Five cables run fore and aft along each side of a small underwater vehicle, and this part carries the clips that hold them. Measured from the midpoint between its two supports, these stand 38 mm ahead and 38 mm behind; each has a flat underside 12 mm wide with an M5 thread 10 mm deep, opening downward. Four clips, each 8 mm long, sit 120 and 55 mm ahead and 20 and 100 mm behind. A clip wraps round the part with an opening 16.4 mm wide and 10.4 mm high, and a 2.9 mm tapping screw from above reaches 6.5 mm into it. One cable runs 1.8 mm below the part's underside, straight under the support threads. The cables weigh less than 2 N, everything is in sea water, and 100 are needed a year.

The load is tiny, so the part only has to hold positions and survive salt water. A plain strip routed from 10 mm HDPE sheet does both and needs no coating.

It is 16 mm wide, which leaves the clips 0.4 mm to slide on. Its 244 mm length carries it 12 mm past the front clip and 4 mm past the rear one. The corners are rounded to 4 mm.

The cable 1.8 mm below decides the fastening. An M5 button head is 2.75 mm high and would press into the jacket, so both 5.5 mm holes get a counterbore from below, 10 mm wide and 3 mm deep. That leaves 7 mm under the head, and an M5 × 16 screw still has 9 mm of thread in the support. Four 2.3 mm pilot holes go right through for the clips' tapping screws.

CAD program (OpenSCAD, mm):

```openscad
// Cable rail, drawn with its underside up. y = 0 is midway between the supports, and -y is ahead.

$fn = 96;

eps = 0.01;

clear_5 = 5.5;
pilot = 2.3;
cradle_y = 38;
rail_w = 16;
rail_t = 10;
rail_y = [-136, 108];
rail_r = 4;
rail_sink = 3;
rail_sink_d = 10;
combs_y = [-120, -55, 20, 100];
rail_holes = [-cradle_y, cradle_y];

// Cylinder along z, from z0 to z1.
module rod(d, z0, z1) {
    translate([0, 0, z0])
        cylinder(d = d, h = z1 - z0);
}

module rail_sketch() {
    offset(r = rail_r)
        offset(delta = -rail_r)
            translate([-rail_w / 2, rail_y[0]])
                square([rail_w, rail_y[1] - rail_y[0]]);
}

difference() {
    linear_extrude(height = rail_t)
        rail_sketch();

    for (y = rail_holes)
        translate([0, y, 0]) {
            rod(clear_5, -eps, rail_t + eps);
            rod(rail_sink_d, rail_t - rail_sink, rail_t + eps);
        }

    for (y = combs_y)
        translate([0, y, 0])
            rod(pilot, -eps, rail_t + eps);
}
```
